A cover is needed for the flight controller on top of a drone's hub, against sun, drizzle and knocks, at 150 a year with very little money for tooling. It sits on a flat laminate plate with M3 nuts at (±92.5, ±55.5) mm from the centre, and must span a 60 x 60 x 25 mm controller in the middle and wiring hatches that reach 71 mm out along both axes. Cable openings begin 103 mm out and must stay free; one 4 mm cable leaves at the plate toward the nose (-y), and the pilot should be able to read the heading from the cover.

For 150 a year and hardly any tooling, I vacuum-form the cover over one raised tool and trim it on the router. ASA stands up to sunlight.

The plan is a 176 mm square with cut corners, which takes in the hatches. The height is 32 mm, leaving 30 mm inside under the flat top for the 25 mm controller. Walls draw in by 3° so that the sheet comes off the tool, and the edges are rounded to 3 mm. The roof slopes from the flat top to the walls and sheds water.

Four ears carry the screws. Over the 185 mm between them ASA grows about 0.7 mm in 40 K, and the plate about 0.2 mm. Holes of 3.6 mm for M3 leave 0.6 mm, so the cover isn't strained. A notch 5 mm wide and 5.5 mm high lets the cable out, and an arrow raised 0.6 mm on the front slope shows the heading.

The part in FreeCAD (millimetres):

```python
"""Canopy."""

import math
import FreeCAD as App
import Part
from FreeCAD import Vector

CANOPY_HALF, CANOPY_CORNER, CANOPY_EAVE, CANOPY_H, CANOPY_ROOF = 88, 54, 21, 32, 42
CANOPY_WALL, CANOPY_EDGE, CANOPY_RIM, CANOPY_EAR = 1.6, 3, 1, 4.5
CANOPY_DRAFT = 3
CANOPY_SCREWS = [(i * 92.5, j * 55.5) for i in (1, -1) for j in (1, -1)]
NOTCH_W, NOTCH_H = 5, 5.5
ARROW_AT, ARROW, ARROW_H = -76, (16, 14), 0.6  # raised heading arrow
CANOPY_HOLE = 3.6  # lets the plastic grow in the sun


def turned(x, y, angle):
    c, s = math.cos(math.radians(angle)), math.sin(math.radians(angle))
    return x * c - y * s, x * s + y * c


def polygon(points):
    return Part.Face(Part.makePolygon(points + points[:1]))


def tapered(low, high):
    """A solid with flat sides between two polygons."""
    sides = [[low[i - 1], low[i], high[i], high[i - 1]] for i in range(len(low))]
    return Part.makeSolid(Part.makeShell([polygon(p) for p in [low[::-1], high] + sides]))


def square(half, z):
    return [Vector(x * half, y * half, z) for x, y in ((-1, -1), (1, -1), (1, 1), (-1, 1))]


def canopy_plan(inset, z=0):
    half, corner = CANOPY_HALF - inset, CANOPY_CORNER - inset * math.tan(math.radians(22.5))
    return [Vector(*turned(half, s * corner, a), z) for a in (0, 90, 180, 270) for s in (-1, 1)]


def canopy_form(inset):
    """Eight drafted walls under a hipped roof: the outside, or at the wall's thickness the inside."""
    rise = (CANOPY_H - CANOPY_EAVE) / (CANOPY_HALF - CANOPY_ROOF)
    draft = CANOPY_H * math.tan(math.radians(CANOPY_DRAFT))
    walls = tapered(canopy_plan(inset), canopy_plan(inset + draft, CANOPY_H))
    roof = tapered(square(CANOPY_ROOF + CANOPY_H / rise, -inset), square(CANOPY_ROOF, CANOPY_H - inset))
    form = walls.common(roof)
    form = form.makeFillet(CANOPY_EDGE - inset, [e for e in form.Edges if e.CenterOfMass.z > 1])

    # the arrow's sides slope at 45 degrees, towards the centre of its inscribed circle
    width, length = ARROW
    radius = width * length / (width + 2 * math.hypot(width / 2, length))
    centre = Vector(0, length / 2 - radius, 0)
    low = [Vector(0, -length / 2, 0), Vector(width / 2, length / 2, 0), Vector(-width / 2, length / 2, 0)]
    high = [centre + (p - centre) * (1 - ARROW_H / radius) + Vector(0, 0, ARROW_H) for p in low]
    arrow = tapered(low, high)
    arrow.Placement = App.Placement(
        Vector(0, ARROW_AT, CANOPY_H - inset + rise * (ARROW_AT + CANOPY_ROOF)),
        App.Rotation(Vector(1, 0, 0), math.degrees(math.atan(rise))),
    )
    return form.fuse(arrow).removeSplitter()


rim = polygon(canopy_plan(-CANOPY_RIM)).extrude(Vector(0, 0, CANOPY_WALL))
rim = rim.makeFillet(CANOPY_EDGE + CANOPY_RIM, [e for e in rim.Edges if e.BoundBox.ZLength > CANOPY_WALL / 2])
ears = [
    Part.makeCylinder(CANOPY_EAR, CANOPY_WALL, Vector(x * k, y * k, 0))
    for k in (1, 0.96)
    for x, y in CANOPY_SCREWS
]
rim = rim.multiFuse(ears).removeSplitter()
for x, y in CANOPY_SCREWS:
    rim = rim.cut(Part.makeCylinder(CANOPY_HOLE / 2, CANOPY_WALL + 2, Vector(x, y, -1)))

part = rim.fuse(canopy_form(0)).removeSplitter()
part = part.cut(canopy_form(CANOPY_WALL))

# cable notch at the nose
r, y = NOTCH_W / 2, -CANOPY_HALF - 4
top = NOTCH_H - r
sides = Part.makePolygon([Vector(-r, y, top), Vector(-r, y, -top), Vector(r, y, -top), Vector(r, y, top)])
arc = Part.Arc(Vector(r, y, top), Vector(0, y, NOTCH_H), Vector(-r, y, top)).toShape()
notch = Part.Face(Part.Wire(sides.Edges + [arc])).extrude(Vector(0, 8, 0))

result = part.cut(notch).removeSplitter()
Part.show(result)
```
